The mortar tray of a plastering machine rides on two upright gas struts, one beside each flank of the drive box, and this part steadies a strut part-way up. The strut's sliding tube, 32 mm across, has its axis 35 mm out from the box's side; its lower end stands 395 mm above the ground when the tray is up and sinks by 105 mm, and the tilted tray pushes it along the flank with up to 250 N. The box's side is 1.2 mm sheet with two M5 threads, 30 mm to each side of the strut's axis and 392 mm above the ground. Mortar runs down the tube, and 600 are needed a year.

The tube slides through, so the guide needs an eye, and it must always have tube in it. Its eye lies at a height of 410 to 412 mm, so even with the tray up the tube reaches 15 mm below it.

A 2 mm sheet lying flat is strong in just the direction of the push. At the box the moment is 250 N × 35 mm = 8.8 N m, and an 80 mm wide root has a section modulus of 2 × 80² / 6 = 2,130 mm³, so the stress there is about 4 MPa; the narrow ring round the eye is the weaker place. One bend turns 30 mm of the sheet down against the flank, where two screws 60 mm apart share the load on the thin wall.

The eye is 32.6 mm wide, which leaves 0.3 mm round the tube, with 4.7 mm of metal outside it. The guide is S235, laser cut, folded and zinc plated.

CAD program (build123d, mm):

```python
"""Strut guide. Its origin lies on the box's side, abreast of the strut's axis and 412 mm above the ground; the strut's tube (SHROUD_D) slides in its eye."""

import math
from build123d import *

RIGHT = (1, 0, 0)
REAR = (0, 1, 0)
FRONT = (0, -1, 0)
UP = (0, 0, 1)
CLEAR = {3: 3.4, 4: 4.5, 5: 5.5, 6: 6.6, 8: 9, 10: 11, 12: 13, 14: 15.5, 16: 17}  # clearance holes, ISO 273


def polar(radius, angle, centre=(0, 0)):
    return centre[0] + radius * math.cos(math.radians(angle)), centre[1] + radius * math.sin(math.radians(angle))


def heading(a, b):
    return math.degrees(math.atan2(b[1] - a[1], b[0] - a[0]))


WALL_X = 440
STRUT_X = 475
SHROUD_D = 32
GUIDE_T = 2
GUIDE_SCREWS = [(-30, -20), (30, -20)]


def side(x=0, origin=Vector()):
    """Sketch plane across the machine: y to the right, z up, facing +x."""
    return Plane(Vector(x, 0, 0) - origin, REAR, RIGHT)


def front(y=0, origin=Vector()):
    """Sketch plane along the wall: x to the right, z up, facing the operator."""
    return Plane(Vector(0, y, 0) - origin, RIGHT, FRONT)


def level(z=0, origin=Vector()):
    return Plane(Vector(0, 0, z) - origin, RIGHT, UP)


def outline(plane, *corners):
    """A polygon; a third number rounds that corner."""
    with BuildSketch(plane) as shape:
        Polygon(*[corner[:2] for corner in corners], align=None)
        for u, v, *radius in corners:
            if radius:
                fillet(shape.vertices().sort_by_distance((u, v, 0))[0], radius[0])
    return shape.sketch


def discs(plane, centres, d):
    with BuildSketch(plane) as shape:
        with Locations(*centres):
            Circle(d / 2)
    return shape.sketch


def folded(plane, t, *path):
    """Section of a folded sheet. The metal lies to the left of the path; the inside radius is one thickness, or 1.25 from 3 mm."""
    inside = t if t < 3 else 1.25 * t
    ways = [heading(a, b) for a, b in zip(path, path[1:])]
    near, far = [path[0]], [polar(t, ways[0] + 90, path[0])]
    for corner, before, after in zip(path[1:], ways, ways[1:]):
        turn = (after - before + 180) % 360 - 180
        near.append((*corner, inside + t * (turn > 0)))
        far.append((*polar(t / math.cos(math.radians(turn / 2)), before + turn / 2 + 90, corner), inside + t * (turn < 0)))
    return outline(plane, *near, path[-1], polar(t, ways[-1] + 90, path[-1]), *far[::-1])


def cut(sketch, depth):
    """Sinks a sketch into the piece that is being built."""
    extrude(sketch, amount=-depth, mode=Mode.SUBTRACT)


def holes(plane, centres, d, depth):
    cut(discs(plane, centres, d), depth)


reach = STRUT_X - WALL_X
with BuildPart() as guide:
    extrude(folded(front(), GUIDE_T, (reach - 17, 0), (0, 0), (0, -30)), amount=40, both=True)
    extrude(outline(level(), (reach - 17, -21), (reach + 21, -21, 20), (reach + 21, 21, 20), (reach - 17, 21)), amount=-GUIDE_T)
    holes(level(), [(reach, 0)], SHROUD_D + 0.6, GUIDE_T)
    holes(side(GUIDE_T), GUIDE_SCREWS, CLEAR[5], GUIDE_T)

result = guide.part
```
